Seventeen of these sheets, with insulating films between them, form the 6 mm high iron core of a flat motor whose rotor runs outside.

- Rotor: 42 magnets, each 5 mm wide, on a bore of 80.8 mm; about 1.05 T in a 0.4 mm air gap.
- Seat: an aluminium tube of 56.94 mm with a flat 27.97 mm from the axis, which sets the angle. Bond fills the play. The core stops on a 60 mm shoulder.
- Winding: 36 coils, one on each tooth, 18 turns of 0.56 mm wire, wound in place over 0.2 mm of epoxy.
- Field frequency: 410 Hz at full speed on 24 V, 820 Hz on 48 V.
- The shop's thinnest electrical sheet is 0.35 mm.
- 25,500 sheets a year.

Iron loss grows with sheet thickness, so at these frequencies the thinnest sheet available is right: 0.35 mm M270-35A. At 25,500 a year a progressive die pays.

The 80 mm outside gives the 0.4 mm gap. Teeth are 3.2 mm wide: a magnet's flux makes 5 × 1.05/3.2 = 1.6 T in them, before the magnets' overhang. Half of that flux returns through the inner ring, 2.0 mm wide, at about 1.3 T.

Slots run from 30.5 to 38.8 mm radius, clear of the 60 mm shoulder. Each has about 23.7 mm² for 36 wires, 8.9 mm² of copper. That 37 % leaves room for the epoxy and for the wire's guide.

The mouths are 1.8 mm, or 1.4 mm once coated, so the wire passes easily. The 57 mm bore has a flat 28 mm from the axis, so every sheet lines up on the tube.

The model, in FreeCAD:

```python
"""Stator lamination."""

import math
import FreeCAD as App
import Part
from FreeCAD import Vector

STATOR_D = 80
STATOR_BORE = 57
STATOR_FLAT = 28
SHEET_T = 0.35
SLOTS, TOOTH_W, SLOT_IN, SLOT_OUT, SLOT_MOUTH, SLOT_R = 36, 3.2, 30.5, 38.8, 1.8, 0.3

Z = Vector(0, 0, 1)


def flatted_circle(d, flat):
    """Circle with a flat on -y, so far from the middle."""
    half_flat = math.sqrt((d / 2) ** 2 - flat ** 2)
    right, left = Vector(half_flat, -flat, 0), Vector(-half_flat, -flat, 0)
    arc = Part.Arc(right, Vector(0, d / 2, 0), left)
    line = Part.LineSegment(left, right)
    return Part.Face(Part.Wire([arc.toShape(), line.toShape()]))


def slot_corners():
    """One stator slot about +x, from its floor out through its mouth: x, y and corner radius."""
    half = math.pi / SLOTS
    side = [(r, r * math.tan(half) - TOOTH_W / 2 / math.cos(half), SLOT_R) for r in (SLOT_IN, SLOT_OUT)]
    side += [(SLOT_OUT + 2 * SLOT_R, SLOT_MOUTH / 2, 0), (STATOR_D / 2 + 1, SLOT_MOUTH / 2, 0)]
    return [(x, -y, r) for x, y, r in side] + side[::-1]


def slot_solid():
    points = [Vector(x, y, 0) for x, y, _ in slot_corners()]
    slot = Part.Face(Part.makePolygon(points + points[:1])).extrude(Z * SHEET_T)
    corners = [e for e in slot.Edges
               if e.BoundBox.ZLength > SHEET_T / 2 and e.CenterOfMass.x < SLOT_OUT + 0.01]
    return slot.makeFillet(SLOT_R, corners)


# The disc's seam is turned into a slot
disc = Part.makeCylinder(STATOR_D / 2, SHEET_T).rotated(Vector(0, 0, 0), Z, 180 / SLOTS)
bore = flatted_circle(STATOR_BORE, STATOR_FLAT).extrude(Z * SHEET_T)
slot = slot_solid()
slots = [slot.rotated(Vector(0, 0, 0), Z, (i + 0.5) * 360 / SLOTS) for i in range(SLOTS)]

result = disc.cut([bore] + slots).removeSplitter()
Part.show(result)
```
